Inside a drone's thin plastic pod, an aluminium wing tube 9.525 mm across runs from side to side at x -95, z 36.5 (x forward, z up, y from the centreline), and this part must hold it and spread its load over the pod's flanks. The flanks' inner faces curve in from about y 63 at z 50 to y 58 at z 36.5 and y 51 at z 25, on both sides; a 2 mm spring pin, 16 mm long, crosses the tube fore and aft at the centreline, and the underside of a tray 68 mm wide lies at z 42.5. The tube brings up to 30 N vertically in a 3 g pull-up and up to 30 N along its length when one wing's motor pulls alone; 300 pods are built a year.

The flanks curve both ways, so the part has to match them closely for a thin glue line. Powder-printed PA12 gives that shape, without a mould for 300 a year.

The body is a tube with 1.2 mm walls and 0.1 mm of glue room round the aluminium. At each end it grows into a foot of 26 x 25 mm, 1.5 mm thick, that follows the flank, so the load enters the shell over an area and not at the edge of a hole. A 2.4 mm gusset runs from the tube down to each foot and stiffens it against vertical load.

A closed tube would reach z 42.6 and foul the tray. Its crown is therefore cut away for 36 mm each side of the centreline, at 3.2 mm above the axis. The wall still wraps more than half of the aluminium tube. A 6 mm boss, 16 mm long, backs the spring pin on both sides of the tube, out to its ends.

The model, in CadQuery:

```python
"""Rear sleeve. Spreads the rear joiner's load over the shell's flanks. It is open above, where the avionics tray passes 1.2 over the joiner."""

import math
import cadquery as cq

DRAFT = 1.5
GLUE = 0.1
POD = [(-248, 40, 26, 112, 2.3), (-232, 49, 20, 118, 2.3), (-208, 56, 15, 122, 2.3), (-160, 63, 9, 126, 2.2), (-80, 67, 0, 129, 2.2), (0, 69, -3, 132, 2.2), (80, 69, -3, 133, 2.2),
       (150, 67, -2, 132, 2.3), (190, 64, 3, 128, 2.7), (213, 61, 12, 124, 3.1), (236, 56, 23, 117, 3), (265, 46, 32, 105, 2.7), (290, 30, 43, 90, 2.4), (302, 16, 53, 78, 2.2), (306, 3, 62, 68, 2)]
BACK_FULLNESS = 2.3
PARTING = 65
WALL = 2
TRAY_WIDTH = 68
JOINER_PIN = (2, 16)
REAR_JOINER = dict(x=-95, z=36.5, d=9.525, wall=1.5, reach=148, bore=9.6, dowel=6.35, socket=(83, 109, 14.4), seat=50, foot=(-108, -82, 25, 50))
SLEEVE_WALL, SLEEVE_FOOT, SLEEVE_GUSSET = 1.2, 1.5, 42


def sin(degrees):
    return math.sin(math.radians(degrees))


def cos(degrees):
    return math.cos(math.radians(degrees))


def tan(degrees):
    return math.tan(math.radians(degrees))


def even(rows, count):
    """Rows at even steps, on curves that pass through the given ones and never overshoot them."""
    steps = [math.hypot(b[0] - a[0], max(abs(v - u) for u, v in zip(a[1:], b[1:]))) for a, b in zip(rows, rows[1:])]
    rates = [[(v - u) / h for u, v in zip(a, b)] for a, b, h in zip(rows, rows[1:], steps)]
    slopes = [rates[0], *([2 * p * q / (p + q) if p * q > 0 else 0 for p, q in zip(a, b)] for a, b in zip(rates, rates[1:])), rates[-1]]
    out = []
    for i in range(count):
        s, k = i * sum(steps) / (count - 1), 0
        while k < len(steps) - 1 and s > steps[k]:
            s, k = s - steps[k], k + 1
        t, h = s / steps[k], steps[k]
        out.append(tuple((1 + 2 * t) * (1 - t) ** 2 * a + t * (1 - t) ** 2 * h * p + t * t * (3 - 2 * t) * b + t * t * (t - 1) * h * q
                         for a, b, p, q in zip(rows[k], rows[k + 1], slopes[k], slopes[k + 1])))
    return out


def inward(rows, wall):
    """Rows (x, half width, bottom, top) of the surface that lies a wall's thickness inside."""
    out = []
    for k, (x, half, bottom, top, *rest) in enumerate(rows):
        a, b = rows[max(k - 1, 0)], rows[min(k + 1, len(rows) - 1)]
        leans = [math.atan2(way * (a[i] - b[i]), b[0] - a[0]) for i, way in ((1, 1), (2, -1), (3, 1))]
        back = wall * math.sin(sum(leans) / 3)
        side, under, over = ((wall - back * math.sin(lean)) / math.cos(lean) for lean in leans)
        out.append((x - back, half - side, bottom + under, top - over, *rest))
    return out


def arch(x, half, level, high, fullness, past=0):
    """Half a section across x, from the level of its widest line. It leans in by the draft, and may run on past that level."""
    lean = min(tan(DRAFT) * abs(high), 0.3 * half)
    turns = [k * 180 / 400 for k in range(401)]
    rise = [abs(sin(t)) ** (2 / fullness) if 0 < t < 180 else 0 for t in turns]
    fine = [cq.Vector(x, (half - lean * r) * math.copysign(abs(cos(t)) ** (2 / fullness), cos(t)), level + high * r) for t, r in zip(turns, rise)]
    run = [0]
    for a, b in zip(fine, fine[1:]):
        run.append(run[-1] + (b - a).Length)
    points = [fine[0]]
    for k in range(1, 12):
        s = run[-1] * k / 12
        i = max(i for i, length in enumerate(run) if length <= s)
        points.append(fine[i] + (fine[i + 1] - fine[i]) * ((s - run[i]) / (run[i + 1] - run[i])))
    points.append(fine[-1])
    ways = [cq.Vector(0, -lean, end * high).normalized() * (run[-1] / 12) for end in (1, -1)]
    marks = list(range(13))
    if past:
        points, marks = [points[0] - ways[0] * past, *points, points[-1] + ways[1] * past], [-past, *marks, 12 + past]
    return cq.Edge.makeSpline(points, tangents=ways, parameters=marks, scale=False)


def pod_rows(wall=0):
    return inward(even(POD, 44), wall)


def pod_row(x, wall):
    """The pod's sizes at x."""
    rows = pod_rows(wall)
    k = next(k for k, row in enumerate(rows) if row[0] > x)
    share = (x - rows[k - 1][0]) / (rows[k][0] - rows[k - 1][0])
    return [u + (v - u) * share for u, v in zip(rows[k - 1][1:], rows[k][1:])]


def pod_side(x, z):
    """Half the pod's width at a point."""
    half, bottom, top, fullness = pod_row(x, 0)
    crown, fullness = (top, BACK_FULLNESS) if z > PARTING else (bottom, fullness)
    rise = (z - PARTING) / (crown - PARTING)
    return (half - abs(z - PARTING) * tan(DRAFT)) * (1 - rise ** fullness) ** (1 / fullness)


def pod_half(wall):
    """The pod below the parting, running on a little past it."""
    wires = []
    for x, half, bottom, top, fullness in pod_rows(wall):
        curve = arch(x, half, PARTING, bottom - PARTING, fullness, past=1)
        wires.append(cq.Wire.assembleEdges([curve, cq.Edge.makeLine(curve.endPoint(), curve.startPoint())]))
    return cq.Solid.makeLoft(wires)


def sleeve_blank(joiner):
    """A tube across the pod, with a gusset and a foot at each end; they are trimmed to the shell last."""
    (rear, front, low, high), x, z = joiner["foot"], joiner["x"], joiner["z"]
    feet = (
        cq.Workplane("XY", origin=((rear + front) / 2, 0, (low + high) / 2))
        .box(front - rear, 160, high - low)
        .cut(pod_half(WALL + GLUE + SLEEVE_FOOT))
    )
    tube = cq.Workplane("XZ", origin=(x, 0, z)).circle(joiner["d"] / 2 + GLUE + SLEEVE_WALL).extrude(80, both=True)
    gussets = (
        cq.Workplane("YZ", origin=(x, 0, 0))
        .polyline([(SLEEVE_GUSSET, z), (pod_side(x, low) - WALL - SLEEVE_FOOT, low + 1), (80, low + 1), (80, z)])
        .close()
        .extrude(SLEEVE_WALL, both=True)
        .mirror("XZ", union=True)
    )
    bosses = cq.Workplane("YZ", origin=(x, 0, z)).circle(3).extrude(JOINER_PIN[1] / 2, both=True)  # bosses of the pin
    return feet.union(tube).union(gussets).union(bosses)


def sleeve_holes(joiner):
    middle = (joiner["x"], 0, joiner["z"])
    return [
        cq.Workplane("XZ", origin=middle).circle(joiner["d"] / 2 + GLUE).extrude(90, both=True),
        cq.Workplane("YZ", origin=middle).circle(JOINER_PIN[0] / 2).extrude(20, both=True),
    ]


sleeve = sleeve_blank(REAR_JOINER).intersect(pod_half(WALL + GLUE))
for hole in sleeve_holes(REAR_JOINER):
    sleeve = sleeve.cut(hole)

tray = (
    cq.Workplane("XY", origin=(REAR_JOINER["x"], 0, REAR_JOINER["z"] + 3.2))
    .box(20, TRAY_WIDTH + 4, 10, centered=(True, True, False))
)

result = sleeve.cut(tray)
```
